At each end of a toy's crankshaft, something has to drive a flat rod up and down by 3 mm in all. The same piece should fit both ends.

Measure outward from the robot's middle. The shaft's end is 1.9 round with a flat 0.4 deep, and stops at 18.36, where its tip has a chamfer of 0.3. The flats at both ends lie in one plane, and the two rods must move in opposition. A washer already on the shaft ends at 15.5. The rod, 0.61 thick, runs from 15.6 to 16.21; its eye has a bore of 6.55 and must not slip off outward. The torso wall is at 22.75.

The rod pushes with up to 1 N, at about 2.5 turns a second, with a trace of oil. Nothing may work loose, and there is no room for a screw. That makes 32,000 a year.

The stroke fixes a throw of 1.5, and the eye a running diameter of 6.4. Around the offset hole that leaves 3.2 − 1.5 − 0.93 = 0.77 mm of wall, enough for 1 N. I turn it from brass C360, which cuts cleanly and runs well against a steel rod.

The hole is drilled off centre, then broached to a D that is 0.05 smaller than the shaft, so it presses on and the flat carries the 1.5 N mm. The flat faces at right angles to the throw. Turning the piece end for end on the other side therefore sets the second throw opposite, and one part serves both.

The running face is 0.86 long, which gives the rod 0.25 of side play. A flange of 7.8 then keeps the eye on. A boss of 1.4 beyond it ends flush with the shaft's tip, for about 2.2 of grip between the countersink and the shaft's chamfer. A countersink of 2.6 guides it on and leaves 0.3 of wall.

CAD program (FreeCAD, mm):

```python
"""Eccentric."""

import math

import FreeCAD as App
import Part
from FreeCAD import Vector

PLAY = 0.1
END_PLAY = 0.15
JOURNAL_D = 1.9
THROW, SHEAVE_D, FLANGE_D, FLANGE_T, BOSS_L = 1.5, 6.4, 7.8, 0.6, 1.4
CRANK_FLAT, CRANK_PRESS, ECCENTRIC_PILOT_D, ECCENTRIC_MOUTH_D = 0.4, 0.05, 1.4, 2.6  # the flats are square to the throws, which sets these 180 apart
ROD_X = 15.6
ROD_T = 0.61
SHEAVE_X, FLANGE_X = ROD_X - PLAY, ROD_X + ROD_T + END_PLAY
CRANK_END = FLANGE_X + FLANGE_T + BOSS_L
Z = Vector(0, 0, 1)


def turned(steps):
    """A round piece along z, from rows of (diameter, from, to)."""
    points = [Vector(0, 0, steps[0][1])]
    points += [Vector(d / 2, 0, z) for d, *ends in steps for z in ends]
    points += [Vector(0, 0, steps[-1][2]), points[0]]
    return Part.Face(Part.makePolygon(points)).revolve(Vector(0, 0, 0), Z, 360)


def end_edges(piece, *ends):
    return [e for e in piece.Edges if isinstance(e.Curve, Part.Circle)
            and any(abs(e.CenterOfMass.z - z) < 1e-4 for z in ends)]


def crank_section(play):
    """An end of the crankshaft with its flat, grown by play."""
    r = (JOURNAL_D + play) / 2
    y = r - CRANK_FLAT
    x = math.sqrt(r**2 - y**2)
    arc = Part.Arc(Vector(-x, y, 0), Vector(0, -r, 0), Vector(x, y, 0)).toShape()
    flat = Part.LineSegment(Vector(x, y, 0), Vector(-x, y, 0)).toShape()
    return Part.Face(Part.Wire([arc, flat]))


eccentric = turned([(SHEAVE_D, SHEAVE_X, FLANGE_X), (FLANGE_D, FLANGE_X, FLANGE_X + FLANGE_T), (SHEAVE_D, FLANGE_X + FLANGE_T, CRANK_END)])
eccentric = eccentric.makeChamfer(PLAY, end_edges(eccentric, SHEAVE_X, CRANK_END))

pilot_at = Vector(THROW, -CRANK_FLAT / 2, SHEAVE_X)
eccentric = eccentric.cut(Part.makeCylinder(ECCENTRIC_PILOT_D / 2, CRANK_END - SHEAVE_X, pilot_at))
eccentric = eccentric.cut(Part.makeCone(ECCENTRIC_MOUTH_D / 2, 0, ECCENTRIC_MOUTH_D / 2, pilot_at))

crank = crank_section(-CRANK_PRESS).extrude(Z * (CRANK_END - SHEAVE_X))
eccentric = eccentric.cut(crank.translated(Vector(THROW, 0, SHEAVE_X)))

result = eccentric.removeSplitter()
Part.show(result)
```
